- Retainer for the 36 rods that push insulating wedges into a stator. It sits on the front face of a sliding carriage, and that face is the datum. 40 a year.
- Rods: 5 × 5 mm, centred at radius 59.6 mm, one every 10° from the top, with their flats square to the radius. Their rear ends stand on the carriage. Each has a heel there, 4 mm long, that stands out 3 mm away from the axis.
- The push, up to 2.7 kN in all, goes from the carriage straight into the rods. This part places them and draws them back.
- No rod may be pinched.
- Carriage: four M6 threads on an 80 mm circle, at 45° to the vertical.
- A 30 mm ram slides through the middle and must not touch.
- When the carriage runs onto its buffer, another drive stands 13 mm in front of its face.
- Dry hall.

Since the carriage takes the push, this plate only has to hold 36 rods in place and pull them back by their heels. It is turned from C45, and wire cutting makes the square holes, which a drill can't.

A boss of 112 mm stands on the carriage and takes the screws' clamping force. Outside it the rim, 144 mm across, begins 4.2 mm off the carriage. The 4 mm heels lie under it with 0.2 mm of play, so tightening the screws pinches no rod. The holes measure 5.2 mm, 0.1 mm clear on each side, and each heel has nearly 3 mm of rim to pull on.

Only 13 mm are free in front of the carriage. The plate is 12 mm thick, and its M6 heads are sunk 6.5 mm so that nothing stands out.

The bore is 34 mm, which leaves 2 mm all round the ram.

The model, in CadQuery:

```python
"""Rod plate."""

import cadquery as cq
from math import cos, radians, sin


def polar(r, angle):
    return r * cos(radians(angle)), r * sin(radians(angle))


def ring(d, count, start=0):
    return [polar(d / 2, start + 360 * k / count) for k in range(count)]


CLEAR = {3: 3.4, 4: 4.5, 5: 5.5, 6: 6.6, 8: 9, 10: 11, 12: 13.5, 16: 17.5}
COUNTERBORE = {4: 8, 5: 9.5, 6: 11, 8: 14, 10: 17.5, 12: 20, 16: 26}
SINK = {d: d + 0.5 for d in COUNTERBORE}
SLOTS = 36
CHANNEL_R = 57
CHANNEL = 5.2
RAM_D = 30
ROD_PLATE_D = 144
ROD_PLATE_T = 12
ROD_PLATE_HOLES = ring(80, 4, 45)
ROD_H = 5
ROD_T = 5
ROD_HEEL = (3, 4)
ROD_R, HEEL_PLAY = CHANNEL_R + CHANNEL / 2, 0.2

rim_z = ROD_HEEL[1] + HEEL_PLAY
rim = (
    cq.Workplane("XY")
    .workplane(offset=rim_z)
    .circle(ROD_PLATE_D / 2)
    .extrude(ROD_PLATE_T - rim_z)
)

rod_ways = (
    cq.Workplane("XY")
    .polarArray(ROD_R, 0, 360, SLOTS)
    .rect(ROD_H + CHANNEL - ROD_T, CHANNEL)
    .extrude(ROD_PLATE_T)
)

plate = (
    cq.Workplane("XY")
    .circle(CHANNEL_R - 1)
    .extrude(ROD_PLATE_T)
    .union(rim)  # the rods' heels lie under the rim
    .cut(rod_ways)
    .faces(">Z")
    .workplane(origin=(0, 0, ROD_PLATE_T))
    .hole(RAM_D + 4)
    .faces(">Z")
    .workplane(origin=(0, 0, ROD_PLATE_T))
    .pushPoints(ROD_PLATE_HOLES)
    .cboreHole(CLEAR[6], COUNTERBORE[6], SINK[6])
)

result = plate
```
